The mower's left belt cover is a flat plate. Close the gap between it and the engine, above and behind the belts.

x is from the centre line, y back from the front axle, z from the ground. The plate's inner face is x 290. Its edge runs (y, z) 30, 533; 194, 533; 437, 479; 821, 479; 821, 239. Inside turn a belt idler, topping out at z 510 near y 85, and a clutch of 140 diameter about y 737, z 385. The battery cover and its screws reach x 203, back to y 483. Behind that, the crankcase's bolt heads reach x 149. The engine bed's side is at x 157.5, up to z 252. A hot silencer hangs above z 534 from y 565 on. A pan closes the bottom at z 238. Expect clippings and knocks. 200 a year.

One strip of 2 mm DC01, laser cut, bent three times and welded to the cover plate, so both come off as one. The front stays at z 533, above the idler. From y 194 the strip slopes down along the plate's edge, but carries on to z 463 at y 509, then runs level. Its underside clears the clutch by 6, and it keeps 71 from the silencer. At y 821 it turns straight down to z 243, just above the pan.

The width changes. Beside the battery cover it spans x 204 to 290, only just clear of the screws. From y 485 back it widens to x 150, stopping short of the crankcase's bolt heads. The lower inner corner of the rear leg is cut off at a slant, which takes it past the engine bed with a few millimetres to spare. Bends have an inside radius of 2.

The model, in build123d:

```python
"""Belt cover band. Behind the battery cover it reaches over clutch and belts toward the crankcase; its cut corner passes the engine bed."""

from math import atan2, cos, degrees, radians, sin
from build123d import *

def polar(r, angle, centre=(0, 0)):
    return (centre[0] + r * cos(radians(angle)), centre[1] + r * sin(radians(angle)))


PLATE = 4
SHEET = 2
WALL_X = 286  # inside face
FRONT_Y = 30  # back of the front plate
DECK_END = 481
CAGE_X = 155
ARM_L = 380
RING_X = WALL_X + PLATE
COVER_X = 198
BELT_COVER_EDGE = ((FRONT_Y, 533), (194, 533), (437, 479), (821, 479), (821, 239))
BAND_KNEE = (509, 463)
BAND_X = 150


def contour(*corners):
    """A polygon; a third number rounds that corner."""
    with BuildSketch() as sketch:
        Polygon(*[c[:2] for c in corners], align=None)
        for c in corners:
            if len(c) > 2 and c[2]:
                fillet(sketch.vertices().sort_by_distance((c[0], c[1], 0))[0], c[2])
    return sketch.sketch


def bent(line, t, r):
    """The section of a sheet of thickness t whose left face runs along line, bent to the inside radius r."""
    heads = [atan2(b[1] - a[1], b[0] - a[0]) for a, b in zip(line, line[1:])]
    left, right = [], []
    for point, come, go in zip(line, [heads[0], *heads], [*heads, heads[-1]]):
        turn = atan2(sin(go - come), cos(go - come))
        radii = (0, 0) if abs(turn) < 1e-6 else (r, r + t) if turn > 0 else (r + t, r)
        left.append((*point, radii[0]))
        right.append((*polar(t / cos(turn / 2), degrees(come + turn / 2) - 90, point), radii[1]))
    return contour(*left, *reversed(right))


LEFT = (1, 0, 0)
CUT = Mode.SUBTRACT

(front, top), brow, *_, (rear, bottom) = BELT_COVER_EDGE
bottom += 2 * SHEET
with BuildPart() as part:
    with BuildSketch(Plane.YZ.offset(BAND_X)):
        add(bent([(front + 2 * SHEET, top), brow, BAND_KNEE, (rear, BAND_KNEE[1]), (rear, bottom)], SHEET, SHEET))
    extrude(amount=RING_X - BAND_X)
    band_start = BAND_KNEE[1] + (BAND_KNEE[0] - DECK_END - 4) * (top - BAND_KNEE[1]) / (BAND_KNEE[0] - brow[0])
    with BuildSketch(Plane((0, DECK_END + 4, band_start), x_dir=LEFT, z_dir=(0, brow[0] - BAND_KNEE[0], top - BAND_KNEE[1]))):
        Rectangle(2 * (COVER_X + 6), 2 * ARM_L)
    extrude(amount=rear, mode=CUT)
    with BuildSketch(Plane.XZ.offset(-rear)):
        add(contour((BAND_X, bottom), (CAGE_X + 7, bottom), (BAND_X, bottom + 60)))
    extrude(amount=SHEET, mode=CUT)

result = part.part
```
